This is the fixed foot of a 680 kg robot arm, between a pedestal and the first axis. Datum: axis, z = 0 on the pedestal.
- Pedestal: M20 threads at (±185, ±265), 16 mm pins at (±270, 140).
- Turning reducer: face at z = 185, spigot 280 mm, twelve M16 threads on a 210 mm circle, opening downward. A 70 mm cable tube with a 90 × 5 mm collar passes its centre. A dust ring sits on 306 mm at z = 178.
- Below the reducer, 1.1 m of cable harness needs room to coil.
- Rear, y = 300: a connector panel, 220 × 104 mm, centred at z = 72.
- At y = 196 a stop block, 64 mm wide and 41 mm high, slides ±64 mm in x above z = 137; 52 mm of buffer lies beyond each end. An overrun brings 77 kN.
- Lifting frames: M12 screws at x = ±250 ± 22, y = −70 ± 100, z = 44.
- The reducer's case turns. A tab on it pushes the stop block, and sweeps a radius of 190 mm from z = 196 up.
- Small parts: a keeper over the stop block, with M12 screws at x = ±20 and ±70, y = 242, z = 178; an M8 zeroing cartridge that points at the axis, 44° from x toward y, seated at radius 213 mm, z = 223; an M8 earth bolt at (120, 300, 72); a harness clamp with M6 screws at (±44, 178), hung from z = 120; the panel's M5 screws at x = ±101, z = 72 ± 44.
- Loads: 15 kN m tilt, 8 kN m twist. Coolant splash; 600 a year.

A hollow body with a broad foot, a round waist and a box at the back suits casting. Ductile iron takes the stop's blow better than grey iron. It is sand-cast foot down over one core, which leaves through the open underside; that hollow is also the harness room.

The waist is about 318 mm across with walls near 28 mm. Above the connector box it is a closed ring, and 15 kN m gives about 9 MPa. The deck under the reducer is 29 mm thick, and 27 mm where a ring is faced below for the M16 heads.

The foot is 24 mm thick, with sunk seats for the M20 washers. The stop slot is 296 × 64 mm: block, travel and buffers in a row. Thick blocks are cast round it and at its ends for the 77 kN. Pads stand up to z = 44 for the lifting frames, so only their tops need milling.

The zeroing cartridge sits in a cast post, whose rough face the reducer's tab would pass with only 1.0 mm. A sand casting does not hold that, and the two could collide: the post's inner face is milled to 193 mm from the axis, from z = 190 up, and the tab passes it with 3 mm. The stop slot is open to the splash, and without a drain coolant and chips would stand in it up to 41 mm deep. It has an 8 mm hole through each end wall, at y = 180, z = 140.5, which reaches 0.5 mm below its floor. Coolant gets there through the 0.5 mm gap round the buffers; coarser chips stay between them, and must be brushed out at service.

The part in build123d (millimetres):

```python
"""Base."""

import math
from bisect import bisect
from functools import cache
from itertools import accumulate
from typing import NamedTuple
from build123d import *

class Holes(NamedTuple):
    """Like holes: their mouths, the way out of the metal, diameter, depth, kind, and a counterbore (diameter, depth)."""
    at: list
    way: tuple
    d: float
    depth: float
    kind: str = "through"  # or blind, reamed, reamed to a shoulder, tapped, tapped through
    sink: tuple = (0, 0)
    fine: float = 0  # the pitch of a fine thread


class Reducer(NamedTuple):
    """A two-stage cycloidal reducer. z = 0 is the carrier's face; levels: case from, flange from, flange to, case to, end."""
    name: str
    body: float
    flange: float
    output: float
    levels: tuple
    case_screws: tuple  # circle, count, size, first angle, z of the heads' seat, the side that the heads are on
    carrier_screws: tuple  # places, size, depth of thread (0: through bolts)
    pins: int
    sun: float
    planet: float
    bore: float
    torque: float
    kg: float

    @property
    def ratio(self):
        return 1 + self.pins * self.planet / self.sun


def polar(r, angle):
    return r * math.cos(math.radians(angle)), r * math.sin(math.radians(angle))


def ring(circle, count, first=0):
    return tuple(polar(circle / 2, first + 360 * k / count) for k in range(count))


def corners(*points):
    return [(sx * x, sy * y) for x, y in points for sx, sy in ((1, 1), (-1, 1), (-1, -1), (1, -1))]


def mirrored(quarter):
    """A whole outline from its first quarter, given counter-clockwise."""
    half = quarter + [(-x, y, *r) for x, y, *r in reversed(quarter)]
    return half + [(x, -y, *r) for x, y, *r in reversed(half)]


def box_edge(x0, x1, y0, y1, r):
    return [(x0, y0, r), (x1, y0, r), (x1, y1, r), (x0, y1, r)]


def on_y(y, points):
    return [(x, y, z) for x, z in points]


def on_z(z, points):
    return [(x, y, z) for x, y in points]


def about(centre, points):
    return [(centre[0] + u, centre[1] + v) for u, v in points]


def holes_at(place, points, way, *sizes):
    """Holes that are laid out in another place's coordinates."""
    return Holes([tuple((place * Pos(*at)).position) for at in points], tuple((place * Pos(*way)).position - place.position), *sizes)


def gauge_port(track, wall, over=0):
    """The thread of a zeroing cartridge, whose feeler stands over this place of the next link."""
    return holes_at(track, [(0, 0, GAUGE_REACH + over)], UP, GAUGE_THREAD, wall + over, "tapped through", (GAUGE_SEAT, over))


RIGHT = (1, 0, 0)
LEFT = (-1, 0, 0)
BACK = (0, 1, 0)
UP = (0, 0, 1)
DOWN = (0, 0, -1)
PITCH = {3: 0.5, 4: 0.7, 5: 0.8, 6: 1, 8: 1.25, 10: 1.5, 12: 1.75, 16: 2, 20: 2.5}
CLEAR = {3: 3.4, 4: 4.5, 5: 5.5, 6: 6.6, 8: 9, 10: 11, 12: 13.5, 16: 17.5, 20: 22}  # ISO 273
PLAY = 0.04
LEAD_IN = 0.5
CORD_GROOVE = (3, 1.5)
DRAFT = 2
GAUGE_THREAD = 8
GAUGE_SEAT = 18
GAUGE_REACH = 24
BASE_BUFFER = (63, 40, 12)
OVERRUN = 1  # degrees from the end of a range to its buffer
A3_RANGE = (-130, 156)
GEAR_1 = Reducer("A1", 310, 378, 280, (11, 23, 83, 91, 101), (346, 18, 12, 10, 60, -1), (ring(210, 12), 16, 26), 48, 92, 104, 70, 3200, 66)
GEAR_2 = Reducer("A2", 250, 300, 220, (6, 6, 46, 80, 92), (278, 24, 10, 7.5, 6, -1), (ring(186, 16, 11.25), 12, 28), 40, 18, 108, 48, 4600, 40)
GEAR_3 = Reducer("A3", 190, 234, 170, (6, 6, 46, 74, 86), (212, 16, 10, 0, 17, -1), (ring(140, 16, 11.25), 10, 26), 40, 17, 79, 48, 2400, 22)
A1_GAUGE = 44
A2_GAUGE = -110
BLOCK_ANGLE = -48  # on the link arm: the block of the A3 stop
A3_STOPS = [BLOCK_ANGLE - end - side * OVERRUN for end, side in zip(A3_RANGE, (-1, 1))]  # the block at both ends, seen from the forearm
A3_LUG = 180 + sum(A3_STOPS) / 2
NOTCHES = {GEAR_1: (A1_GAUGE, 38), GEAR_2: (-A2_GAUGE, 16), GEAR_3: (-A3_LUG - 90, 20)}  # angle, z; in the case's rim
BASE_BOLTS = corners((185, 265))
BOLT_D = 20
BASE_PINS = [(-270, 140), (270, 140)]
PIN_D = 16
BASE_H, BASE_FOOT_T = 190, 24
BASE_FOOT = mirrored([(298, 228, 25), (200, 308, 30), (135, 290, 60)])
BASE_ROWS = [(16, 258, -280, 280, 2.8), (29, 224, -250, 250, 2.9), (44, 202, -218, 218, 2.8), (65, 186, -193, 193, 2.5),
             (95, 170, -172, 172, 2.2), (125, 161.5, -162, 162, 2.05), (145, 159, -159, 159, 2), (BASE_H, 156, -156, 156, 2)]
BASE_RIBS, BASE_RIB_CREST, BASE_RIB = (-123, -57), ((150, 122), (300, 14)), (62, 44, 10)  # directions; radius and height of its ends; half width, depth, crest's radius
DECK_Z, DECK_SEAT = 156, (42, 2)  # its underside, and the faced ring for the screw heads
CLAMPING_HOLES = [(side * x, y) for side in (1, -1) for x, y in ((270, 205), (270, -70), (250, -220))]
BASE_ROOM_ROWS = [(-12, 192, -212, 212, 2.8), (15, 174, -190, 190, 2.8), (50, 156, -163, 163, 2.5), (90, 141, -143, 143, 2.2),
                  (DECK_Z, 129, -129, 129, 2)]
A1_FACE = 185
V_RING_SEAT, V_RING_OD, V_RING_Z = 306, 324, 178
DUCT_W, DUCT_H, DUCT_FROM, DUCT_TO, DUCT_WALL = 300, 140, 100, 300, 16  # connector housing
PANEL_Z = 72
PANEL_WINDOW = (180, 72)
PANEL_SCREWS = corners((101, 44))
EARTH_AT = (120, PANEL_Z)
DRAG_STOP = (64, 63.6, 40.6)
DRAG_TRAVEL = 64
DRAG_CORNER = 10.5
CRUSH_TUBE = (30, 35, 40)
DRAG_SLOT, DRAG_Y = (DRAG_STOP[0] + 2 * (DRAG_TRAVEL + BASE_BUFFER[2] + CRUSH_TUBE[2]), 64, 41), 196
DRAG_BLOCKS = [(204, 284, 160, 10, DUCT_H - 6), (DRAG_Y, 336, 88, 26, BASE_FOOT_T - 4)]
DRAG_FLOOR, KEEPER_SCREWS = V_RING_Z - DRAG_SLOT[2], [(side * x, 242) for side in (1, -1) for x in (20, 70)]
DRAIN_X = DRAG_BLOCKS[1][1] / 2 + 2  # just outside the block's drafted end
# They drain the stop slot through its end walls, from half a millimetre under its floor
DRAINS = [Holes([(way[0] * DRAIN_X, 180, DRAG_FLOOR + 3.5)], way, 8, DRAIN_X - DRAG_SLOT[0] / 2) for way in (RIGHT, LEFT)]
A1_TRACK = Plane((*polar(GEAR_1.flange / 2, A1_GAUGE), A1_FACE + NOTCHES[GEAR_1][1]), UP, (*polar(1, A1_GAUGE), 0)).location
GAUGE_POST = (20, 26, 12)  # thick, wide, and its top over the cartridge
POST_FACE = 193  # radius to which its inner face is milled; the reducer's tab sweeps 190
CLAMP_EARS = 44
BASE_GRIP, GRIP_PAD = Plane((0, 178, DUCT_H - DUCT_WALL - 4), RIGHT, DOWN), (108, 30)  # seat of the harness clamp
POCKET_PLACES, POCKET_Z, POCKET_PAD_Y, POCKET_PAD = [(-250, -70), (250, -70)], 44, 100, (76, 56)
POCKET_SCREWS = corners((22, POCKET_PAD_Y))
POCKET_PADS = [(x, y + side * POCKET_PAD_Y) for x, y in POCKET_PLACES for side in (-1, 1)]
TUBE_D = 70
TUBE_COLLAR = (90, 5)
BASE_HOLES = {
    "feet": Holes(on_z(BASE_FOOT_T + 6, BASE_BOLTS), UP, CLEAR[BOLT_D], BASE_FOOT_T + 6, sink=(48, 10.5)),
    "pockets": Holes(on_z(POCKET_Z, [p for at in POCKET_PLACES for p in about(at, POCKET_SCREWS)]), UP, 12, 24, "tapped"),
    "pins": Holes(on_z(0, BASE_PINS), DOWN, PIN_D + PLAY, BASE_FOOT_T, "reamed"),
    "carrier": Holes(on_z(DECK_Z + DECK_SEAT[1], GEAR_1.carrier_screws[0]), DOWN, CLEAR[16], A1_FACE - DECK_Z),
    "clamping": Holes(on_z(BASE_FOOT_T, CLAMPING_HOLES), UP, CLEAR[8], BASE_FOOT_T),
    "panel": Holes(on_y(DUCT_TO, about((0, PANEL_Z), PANEL_SCREWS)), BACK, 5, 10, "tapped"),
    "earth": Holes(on_y(DUCT_TO, [EARTH_AT]), BACK, 8, DUCT_WALL + 10, "tapped through"),
    "keeper": Holes(on_z(V_RING_Z, KEEPER_SCREWS), UP, 12, 28, "tapped"),
    "grip": holes_at(BASE_GRIP.location, ring(2 * CLAMP_EARS, 2), UP, 6, 11, "tapped"),
    "gauge": gauge_port(A1_TRACK, GAUGE_POST[0] + 1),
}


def outline(points):
    """A face from corners (x, y) or (x, y, radius)."""
    spots, runs = [Vector(*p[:2]) for p in points], []
    for k, p in enumerate(points):
        here = spots[k]
        if len(p) < 3 or not p[2]:
            runs.append([here])
            continue
        a, b = (spots[k - 1] - here).normalized(), (spots[(k + 1) % len(spots)] - here).normalized()
        half = math.acos(a.dot(b)) / 2
        runs.append([here + a * (p[2] / math.tan(half)), here + (a + b).normalized() * (p[2] / math.sin(half) - p[2]),
                     here + b * (p[2] / math.tan(half))])
    edges = []
    for run, following in zip(runs, runs[1:] + runs[:1]):
        edges += [Edge.make_three_point_arc(*run)] if len(run) == 3 else []
        edges.append(Edge.make_line(run[-1], following[0]))
    return Face(Wire(edges))


def spin(profile, plane=Plane.XY, mode=Mode.ADD):
    """Revolves a closed profile of (radius, height) about the plane's normal."""
    revolve(plane.location * Plane.XZ.location * outline(profile), Axis(plane.origin, plane.z_dir), mode=mode)


def solid_of(side, plane=Plane.XY, mode=Mode.ADD):
    """Revolves a side line, filled in to the axis."""
    spin([(0, side[0][1]), *side, (0, side[-1][1])], plane, mode)


def bore(d, mouth, floor, plane=Plane.XY, lead=LEAD_IN):
    """Cuts a seat with a lead-in chamfer at its mouth."""
    inward = math.copysign(lead, floor - mouth)
    solid_of([*([(d / 2 + lead, mouth)] if lead else []), (d / 2, mouth + inward), (d / 2, floor)], plane, Mode.SUBTRACT)


def pilot(d, mouth, floor, plane=Plane.XY, sealed=False):
    """Cuts the seat that centres a motor, a reducer or the wrist; a sealed one begins below an O-ring."""
    bore(d, mouth, floor, plane)
    if sealed:
        bore(d, mouth + math.copysign(CORD_GROOVE[1], floor - mouth), floor, plane)


def block(plane, length, width, corner, depth, stock=0):
    """An oblong cast block whose face is the plane, with draft toward its root."""
    grown = lambda by: outline(box_edge(-length / 2 - by, length / 2 + by, -width / 2 - by, width / 2 + by, corner + by))
    loft([plane.offset(-down) * grown(down * math.tan(math.radians(DRAFT))) for down in (-stock, depth)], ruled=True)


def drill(*sets):
    """Cuts sets of holes. Threads are plain at their major diameter, with the tap drill running on below."""
    tools = []
    for holes in sets:
        r, (sink_d, sink), pitch = holes.d / 2, holes.sink, holes.fine or PITCH.get(holes.d, 0)
        side = [(sink_d / 2, 0), (sink_d / 2, -sink)] if sink else []
        side += [(r, -sink), (r, -holes.depth - ("through" in holes.kind))]
        if holes.kind == "tapped":
            side += [(r - pitch / 2, -holes.depth), (r - pitch / 2, -holes.depth - 2 * pitch)]
        if "shoulder" in holes.kind:  # the cone that the drill's point leaves
            side += [(r / 2, -holes.depth - 0.3 * r)]
        tool = Solid.revolve(Plane.XZ * outline([(0, 0), *side, (0, side[-1][1])]), 360, Axis.Z)
        tools += [Plane(at, z_dir=holes.way) * tool for at in holes.at]
    add(tools, mode=Mode.SUBTRACT)


def eased(rows, count):
    """Rows at even steps, on curves that pass through the given ones without overshoot."""
    steps = [math.hypot(b[0] - a[0], max(abs(v - u) for u, v in zip(a[1:], b[1:]))) for a, b in zip(rows, rows[1:])]
    rates = [[(v - u) / h for u, v in zip(a, b)] for a, b, h in zip(rows, rows[1:], steps)]
    slopes = [rates[0], *([2 * p * q / (p + q) if p * q > 0 else 0 for p, q in zip(a, b)] for a, b in zip(rates, rates[1:])), rates[-1]]
    starts, out = [0, *accumulate(steps)], []
    for i in range(count):
        s = i * starts[-1] / (count - 1)
        k = min(bisect(starts, s), len(steps)) - 1
        t, h = (s - starts[k]) / steps[k], steps[k]
        out.append([(1 + 2 * t) * (1 - t) ** 2 * a + t * (1 - t) ** 2 * h * p + t * t * (3 - 2 * t) * b + t * t * (t - 1) * h * q
                    for a, b, p, q in zip(rows[k], rows[k + 1], slopes[k], slopes[k + 1])])
    return out


def sections(shape, rows, count=14):
    return [Pos(0, 0, z) * shape(*sizes) for z, *sizes in eased(rows, count)]


def oval(half, y0, y1, n, draft=0):
    """A section between an ellipse (n = 2) and a rectangle; both halves lean in from x = 0 by the draft."""
    lean, edges = half * math.tan(math.radians(draft)), []
    for side in (1, -1):
        turns = [k * math.pi / 400 for k in range(401)]
        out = [abs(math.sin(t)) ** (2 / n) if 0 < k < 400 else 0 for k, t in enumerate(turns)]
        fine = [Vector(side * half * w, (y0 + y1) / 2 - side * ((y1 - y0) / 2 - lean * w) * math.copysign(abs(math.cos(t)) ** (2 / n),
            math.cos(t))) for t, w in zip(turns, out)]
        run = [0, *accumulate((b - a).length for a, b in zip(fine, fine[1:]))]
        spots = [(bisect(run, run[-1] * k / 12) - 1, run[-1] * k / 12) for k in range(1, 12)]
        points = [fine[0], *(fine[i] + (fine[i + 1] - fine[i]) * ((s - run[i]) / (run[i + 1] - run[i])) for i, s in spots), fine[-1]]
        ways = [Vector(way * side * half, side * lean).normalized() * (run[-1] / 12) for way in (1, -1)]
        edges.append(Edge.make_spline(points, ways, parameters=list(range(13)), scale=False))
    return Face(Wire(edges))


@cache
def base_skin():
    with BuildPart() as skin:
        extrude(outline(BASE_FOOT), BASE_FOOT_T, taper=DRAFT)
        fillet(skin.edges().group_by(Axis.Z)[-1], 4)
        loft(sections(oval, BASE_ROWS, 16))
        (high, low), (half, depth, crest) = (Vector(r, 0, z) for r, z in BASE_RIB_CREST), BASE_RIB
        with BuildPart(mode=Mode.PRIVATE) as rib:
            extrude(Plane(high, BACK, low - high) * outline([(-half, -depth), (half, -depth), (0, 0, crest)]), (low - high).length,
                    dir=low - high)
            split(bisect_by=Plane.XY.offset(BASE_FOOT_T / 2))
        add([Rot(0, 0, a) * rib.part for a in BASE_RIBS])
        with BuildPart() as duct:
            extrude(outline(box_edge(-DUCT_W / 2, DUCT_W / 2, DUCT_FROM, DUCT_TO + 6, 10)), DUCT_H, taper=1.5)
            fillet(duct.edges().group_by(Axis.Z)[-1], 5)
        for at in POCKET_PADS:
            block(Plane((*at, POCKET_Z)), *POCKET_PAD, 10, POCKET_Z - BASE_FOOT_T + 4)
        for y, length, width, corner, root in DRAG_BLOCKS:
            block(Plane((0, y, V_RING_Z)), length, width, corner, V_RING_Z - root)
        thick, wide, above = GAUGE_POST
        top = A1_TRACK * Plane((above, 0, GAUGE_REACH - thick / 2 - 0.7), UP, RIGHT).location
        block(Plane(top), thick, wide, 4, top.position.Z - BASE_FOOT_T + 4)
    return skin.part


@cache
def base_room():
    with BuildPart() as room:
        loft(sections(oval, BASE_ROOM_ROWS, 10))
        below, half = BASE_ROOM_ROWS[0][0], DUCT_W / 2 - DUCT_WALL
        extrude(Pos(0, 0, below) * outline(box_edge(-half, half, 0, DUCT_TO - DUCT_WALL, 16)), DUCT_H - DUCT_WALL - below, taper=DRAFT)
        with BuildSketch(Plane.XZ.offset(-DUCT_TO)):
            with Locations((0, PANEL_Z)):
                RectangleRounded(*PANEL_WINDOW, 12)
        extrude(amount=1.5 * DUCT_WALL, both=True)
        with BuildPart(mode=Mode.SUBTRACT):
            block(BASE_GRIP, *GRIP_PAD, 6, 8)
    return room.part


with BuildPart() as base:
    add(base_skin())
    add(base_room(), mode=Mode.SUBTRACT)
    with BuildSketch(Plane.XZ.offset(-DUCT_TO)):
        Rectangle(DUCT_W + 10, 3 * DUCT_H)
    extrude(amount=-10, mode=Mode.SUBTRACT)
    r, (width, depth) = GEAR_1.carrier_screws[0][0][0], DECK_SEAT
    spin(box_edge(r - width / 2, r + width / 2, DECK_Z - 1, DECK_Z + depth, 0), mode=Mode.SUBTRACT)
    spin(box_edge(V_RING_SEAT / 2, V_RING_OD / 2, V_RING_Z, BASE_H + 1, 0), mode=Mode.SUBTRACT)
    spin(box_edge(V_RING_OD / 2, POST_FACE, BASE_H, A1_TRACK.position.Z + GAUGE_POST[2] + 1, 0), mode=Mode.SUBTRACT)
    pilot(GEAR_1.output, BASE_H, A1_FACE)
    bore(TUBE_COLLAR[0], A1_FACE, A1_FACE - TUBE_COLLAR[1])
    bore(TUBE_D, A1_FACE - TUBE_COLLAR[1], DECK_Z - 1)
    with BuildSketch(Plane((0, DRAG_Y, DRAG_FLOOR))):
        RectangleRounded(*DRAG_SLOT[:2], DRAG_CORNER)
    extrude(amount=DRAG_SLOT[2], mode=Mode.SUBTRACT)
    drill(*BASE_HOLES.values(), *DRAINS)

result = base.part
```
